- Driven wheel of a slow turntable axis, 8:1 from a 12-tooth pinion on an HTD 3M belt, 6 wide.
- Datum: the axis, z up from the wheel's underside. The belt runs from z 1 to 7; the pinion's flanges guide it.
- Hub above: 44 across, lower face at z 7.5, with M3 threads on radius 19 at 0°, 90°, 180° and 270°.
- A ball bearing's outer ring, 32 outside and 24.2 inside, ends flush with the hub's lower face and must be kept in. The inner ring, 23.8 across, and the fixed post inside it must stay free.
- A 6 mm pin, pressed in at radius 36, 0°, trips a switch and, on one of the two axes, meets end stops.
- Torque: 1.3 N m at peak.
- 1,000 a year, two per instrument.

Eight times twelve gives 96 teeth, 90.9 mm across the tips. At 1.3 N m the belt pulls with 1.3 / 0.0458 = 28 N, so strength decides nothing; roundness and low weight do. It is milled from 6061 aluminium.

Cutting 96 grooves with a form cutter would be slow. Instead 2 mm holes are drilled in the solid, and milling the rim opens them into grooves. Tumbling rounds their lips so that they don't cut the belt.

The wheel is 10 mm thick. A recess 44.05 mm across and 2.5 mm deep centres it on the hub. Below that the bore is 29 mm: it covers the bearing's outer ring by 1.5 mm all round and clears the inner ring and post. Four screw holes follow the hub's threads. Six 12 mm windows take out about 18 g and leave solid metal at the pin.

The part in FreeCAD (millimetres):

```python
"""Pulley. HTD 3M; it centres on the hub and retains the lower bearing. Here the wheel's underside lies at z 19.5, not at 0."""

import math
import FreeCAD as App
import Part
from FreeCAD import Vector

CLEAR = {2.5: 2.9, 3: 3.4, 4: 4.5, 5: 5.5}  # clearance holes
BEARING = (20, 32, 7)
HUB_D = 44
HUB_LOW = 27
HUB_BOLT = 19
BELT_PITCH = 3
PULLEY_TEETH = 96
PULLEY_Z = (19.5, 29.5)
FLAG_R = 36
FLAG_SEAT = 6


def polar(r, angle, z):
    return Vector(r * math.cos(math.radians(angle)), r * math.sin(math.radians(angle)), z)


def pins(points, d, length):
    return [Part.makeCylinder(d / 2, length, p) for p in points]


def pulley_screws(z):
    return [polar(HUB_BOLT, 90 * k, z) for k in range(4)]


def tip_radius(teeth, pitch):
    """Of a toothed pulley: the belt's cords lie an eighth of a pitch further out."""
    return teeth * pitch / (2 * math.pi) - pitch * 0.127


def groove_radius(teeth, pitch):
    return tip_radius(teeth, pitch) - pitch * 0.09


def toothed(teeth, pitch, z):
    tip = tip_radius(teeth, pitch)
    groove = groove_radius(teeth, pitch)
    r = pitch / 3
    step = 360 / teeth
    # half the angle that a groove takes out of the tip circle
    half = math.degrees(math.acos((tip**2 + groove**2 - r**2) / (2 * tip * groove)))
    edges = []
    for k in range(teeth):
        a = k * step
        start = polar(tip, a - half, z)
        end = polar(tip, a + half, z)
        following = polar(tip, a + step - half, z)
        edges.append(Part.Arc(start, polar(groove - r, a, z), end).toShape())
        edges.append(Part.Arc(end, polar(tip, a + step / 2, z), following).toShape())
    return Part.Face(Part.Wire(edges))


def pulley_windows(z):
    return [polar(33, 30 + 60 * k, z) for k in range(6)]


low, high = PULLEY_Z
part = toothed(PULLEY_TEETH, BELT_PITCH, low).extrude(Vector(0, 0, high - low))

holes = pins([Vector(0, 0, HUB_LOW)], HUB_D + 0.05, 5)
holes += pins([Vector(0, 0, low)], BEARING[1] - 3, 10)
holes += pins(pulley_screws(low), CLEAR[3], 10)
holes += pins(pulley_windows(low), 12, 10)
holes += pins([Vector(FLAG_R, 0, low)], FLAG_SEAT, 10)
for hole in holes:
    part = part.cut(hole)

result = part.removeSplitter()
Part.show(result)
```
